- Foot of a robot's turning camera head; it joins the fixed spindle to the pedestal. 200 a year.
- Datum: pan axis and this part's underside, z = 0.
- Below: an 8 mm frame with a 100 mm square opening, 2 mm away across a seal. Four M6 screws on a 116 circle, on the x and y axes, are driven from above. Two 4 mm dowels at (57, 40) and (-57, -40) reach 5 mm into this part.
- Above: the spindle's foot, 44.96 in diameter, rests at z = 45. Four M5 screws on a 35 circle, at 45°, come from below. Cables need a 22 mm passage.
- The turning head begins at z = 50.
- The head weighs 15 kg, centred 192 mm up. A hard stop reaches 8 m/s²; the drive gives 17 N m.
- Rain, IP55.

A hard stop tips the head with 15 × 8 × 0.192 = 23 N m, about 200 N on the screw that pulls. Strength is easy; the shape decides. Milling this hollow box from solid would start from a 2.2 kg block, so it is sand cast in A356, and only faces, seats and holes are machined.

The flange is 130 mm square and 9 mm thick. The box on it is 104 mm wide, with walls of about 6 mm, so the M6 heads fit outside on 11 mm spot faces. A pair of ribs flanks each screw.

The 92 mm cavity lets a key reach the spindle's screws. The top is 11 mm thick and ends at z = 49, 1 mm under the turning head. A 45 mm recess, 4 mm deep, centres the spindle and leaves 7 mm under it.

One dowel has a round hole, the other a 6 mm slot that takes up the error in their spacing.

CAD program (FreeCAD, mm):

```python
"""Pan base."""

import math

import FreeCAD as App
import Part
from FreeCAD import Vector

Z = Vector(0, 0, 1)
SIDES = (1, -1)
CLEAR = {3: 3.4, 4: 4.5, 5: 5.5, 6: 6.6, 8: 9}
DOWEL_LOOSE = 4.02
DOWEL_SLOT, FOOT_DOWEL_SLOT = 5, 6  # of each pair of dowels one stands in a round hole, and one in a slot along their line, which takes up the stray of their pitch
GASKET_GAP = 2
TILT_Z = 837
PEDESTAL_TOP = 643
FOOT_PCD, FOOT_SPOT_D, FOOT_SEAT = 116, 11, 7.5
FOOT_DOWELS = [(57, 40), (-57, -40)]
FOOT_DOWEL_DEPTH = 6
BASE_Z, BASE_H, BASE_W, BASE_FLANGE_W, BASE_FLANGE_T, BASE_WALL, BASE_TOP_T, BASE_RIB_AT = PEDESTAL_TOP + GASKET_GAP, 49, 102, 130, 9, 6, 11, 14
DRAFT = 1
SPINDLE_FOOT_D = 45
SPINDLE_Z0 = -147
SPINDLE_FOOT_PCD = 35


def circle_of(pcd, count, start=0):
    """Points on a pitch circle."""
    angles = [math.radians(start + 360 * k / count) for k in range(count)]
    return [(pcd / 2 * math.cos(a), pcd / 2 * math.sin(a)) for a in angles]


def at_z(points, z):
    return [(x, y, z) for x, y in points]


def holes(points, way, d, depth):
    """Holes that start at these points and go this way."""
    return [Part.makeCylinder(d / 2, depth, Vector(*p), way) for p in points]


def rounded(w, h, r, centre=(0, 0, 0)):
    """A rectangular wire with rounded corners."""
    arcs = []
    for x, y, start in ((1, 1, 0), (-1, 1, 90), (-1, -1, 180), (1, -1, 270)):
        corner = Vector(*centre) + Vector(x * (w / 2 - r), y * (h / 2 - r), 0)
        arcs.append(Part.makeCircle(r, corner, Z, start, start + 90))
    edges = []
    for arc, following in zip(arcs, arcs[1:] + arcs[:1]):
        edges.append(arc)
        edges.append(Part.makeLine(arc.valueAt(arc.LastParameter), following.valueAt(following.FirstParameter)))
    return Part.Wire(edges)


def drafted(w, r, z, height, taper):
    """A rounded square block that narrows upwards by this angle."""
    inset = height * math.tan(math.radians(taper))
    bottom = rounded(w, w, r, (0, 0, z))
    top = rounded(w - 2 * inset, w - 2 * inset, r - inset, (0, 0, z + height))
    return Part.makeLoft([bottom, top], True, True)


def slot(length, width, centre=(0, 0), angle=0):
    r = width / 2
    half = length / 2 - r
    face = Part.Face(Part.Wire([
        Part.makeLine(Vector(-half, -r, 0), Vector(half, -r, 0)),
        Part.makeCircle(r, Vector(half, 0, 0), Z, -90, 90),
        Part.makeLine(Vector(half, r, 0), Vector(-half, r, 0)),
        Part.makeCircle(r, Vector(-half, 0, 0), Z, 90, 270),
    ]))
    face.rotate(Vector(0, 0, 0), Z, angle)
    face.translate(Vector(centre[0], centre[1], 0))
    return face


def dowel_slot(pair, length=DOWEL_SLOT):
    """The slot for the second of two dowels; it points at the first."""
    (x0, y0), (x1, y1) = pair
    return slot(length, DOWEL_LOOSE, pair[1], math.degrees(math.atan2(y1 - y0, x1 - x0)))


def base_skin(stock=0):
    """The pan base's outside, with this much stock on its two faces."""
    flange = drafted(BASE_FLANGE_W, 14, -stock, BASE_FLANGE_T + stock, 2 * DRAFT)
    body = drafted(BASE_W + 2, 12, BASE_FLANGE_T, BASE_H - BASE_FLANGE_T + stock, 1.5 * DRAFT)
    skin = flange.fuse(body).removeSplitter()
    # the edges where the body stands on the flange
    foot = [
        e for e in skin.Edges
        if abs(e.CenterOfMass.z - BASE_FLANGE_T) < 1e-3
        and max(abs(e.CenterOfMass.x), abs(e.CenterOfMass.y)) < BASE_W / 2 + 2
    ]
    skin = skin.makeFillet(2, foot)
    ribs = []
    for s in SIDES:
        rib = Part.makeLoft([
            rounded(22, 6, 2, (BASE_W / 2, s * BASE_RIB_AT, BASE_FLANGE_T)),
            rounded(7, 4.5, 2, (BASE_W / 2 - 3, s * BASE_RIB_AT, BASE_FLANGE_T + 22)),
        ], True, False)
        ribs += [rib.rotated(Vector(0, 0, 0), Z, 90 * k) for k in range(4)]
    return skin.fuse(ribs).removeSplitter()


def base_room():
    height = BASE_H - BASE_TOP_T
    room = drafted(BASE_W - 2 * BASE_WALL + 2, 8, 0, height, 2 * DRAFT)
    return room.makeFillet(3, [e for e in room.Edges if abs(e.CenterOfMass.z - height) < 1e-3])


base = base_skin().cut(base_room())
seat = TILT_Z + SPINDLE_Z0 - BASE_Z
cuts = holes([(0, 0, seat)], Z, SPINDLE_FOOT_D, BASE_H)
cuts += holes([(0, 0, seat)], -Z, 22, BASE_H)
cuts += holes(at_z(circle_of(SPINDLE_FOOT_PCD, 4, 45), seat), -Z, CLEAR[5], BASE_H)
cuts += holes(at_z(circle_of(FOOT_PCD, 4), 0), Z, CLEAR[6], BASE_FLANGE_T)
cuts += holes(at_z(circle_of(FOOT_PCD, 4), FOOT_SEAT), Z, FOOT_SPOT_D, BASE_FLANGE_T)  # spot faces
cuts += holes(at_z(FOOT_DOWELS[:1], 0), Z, DOWEL_LOOSE, FOOT_DOWEL_DEPTH)
cuts.append(dowel_slot(FOOT_DOWELS, FOOT_DOWEL_SLOT).extrude(Z * FOOT_DOWEL_DEPTH))

result = base.cut(cuts).removeSplitter()
Part.show(result)
```
